The ten-pole rotor core of a servo motor is a 60 mm stack of these sheets, which holds one magnet block of 19 x 3.5 mm section under each pole in each of two rows, 30 g a pole. It turns in a stator bored 83.2 mm with a smallest gap of 0.6 mm, at up to 4500 rpm, and should give a back voltage close to a sine; on the shaft it is pressed warm on a 30.03 mm seat, which has a slot 5 mm wide with its floor 13.2 mm from the axis, in line with a pole. Peak torque is 14.3 N m, the magnets must lie behind end plates of 78 mm diameter, our presses blank no sheet under 0.5 mm, and we use 3.6 million a year.

The sheet is 0.5 mm electrical steel with bonding varnish, 120 to a stack, from a progressive die.

The outside is ten arcs of 24 mm radius that touch an 82 mm circle. The gap opens from 0.6 mm at a pole's middle to 2.0 mm between poles, which shapes the back voltage toward a sine.

Magnets lie in closed slots of 19.1 x 3.6 mm, centred 35.25 mm out, so the steel holds them and not the glue alone. Air pockets at the slot ends stop flux from short-circuiting round the magnet. About 0.9 mm of steel stays outside them. At 4500 rpm magnet and pole cap pull with some 500 N, which averages about 5 MPa over the two bridges.

The 30 mm bore is 0.03 mm tight on the shaft. A tab 4.9 mm wide enters the shaft's slot, lines up the sheets and backs the press fit. Ten 7 mm holes sit on a 50 mm circle.

CAD program (CadQuery, mm):

```python
"""Rotor lamination."""

from math import cos, radians, sin, sqrt
import cadquery as cq

SHEET = 0.5
POLES = 10
ROTOR_D = 82
POLE_ARC_R = 24
CORE_BORE = 30
MAGNET_W = 19
MAGNET_T = 3.5
MAGNET_AT = 35.25
MAGNET_PLAY = 0.05
BARRIER = [(34.4, 9.55), (35.2, 10.5), (37.1, 11.2), (37.6, 10.4)]
VENT_D, VENT_PCD = 7, 50
TAB_W, TAB_DEPTH = 5, 1.8


def polar(r, angle):
    return r * cos(radians(angle)), r * sin(radians(angle))


POLE_ANGLES = [90 + 360 / POLES * k for k in range(POLES)]


def magnet_slot_corners():
    """A magnet's slot with a flux barrier at each end; the pole lies along x."""
    low, high, half = MAGNET_AT - MAGNET_T / 2 - MAGNET_PLAY, MAGNET_AT + MAGNET_T / 2 + MAGNET_PLAY, MAGNET_W / 2 + MAGNET_PLAY
    side = [(low, half), *BARRIER, (high, half)]
    return side + [(u, -v) for u, v in side[::-1]]


def rotor_outline():
    """Ten eccentric pole arcs, which make the back voltage a sine."""
    offset, half = ROTOR_D / 2 - POLE_ARC_R, radians(180 / POLES)
    valley = offset * cos(half) + sqrt(POLE_ARC_R**2 - (offset * sin(half)) ** 2)
    return [(polar(valley, a - 180 / POLES), polar(ROTOR_D / 2, a), polar(valley, a + 180 / POLES)) for a in POLE_ANGLES]


arcs = rotor_outline()
outline = cq.Workplane("XY").moveTo(*arcs[0][0])
for _, crest, end in arcs:
    outline = outline.threePointArc(crest, end)

lamination = outline.close().moveTo(0, 0).circle(CORE_BORE / 2).extrude(SHEET)

tab = (
    cq.Workplane("XY", origin=(0, CORE_BORE / 2 - TAB_DEPTH + 0.3, 0))
    .box(TAB_W - 0.1, TAB_W, SHEET, centered=(True, False, False))
)
magnet_slot = cq.Workplane("XY").polyline(magnet_slot_corners()).close().extrude(SHEET)

result = (
    lamination.union(tab)
    .polarArray(0, POLE_ANGLES[0], 360, POLES)
    .eachpoint(magnet_slot.val(), combine="cut")
    .polarArray(VENT_PCD / 2, POLE_ANGLES[0], 360, POLES)
    .circle(VENT_D / 2)
    .cutThruAll()
)
```
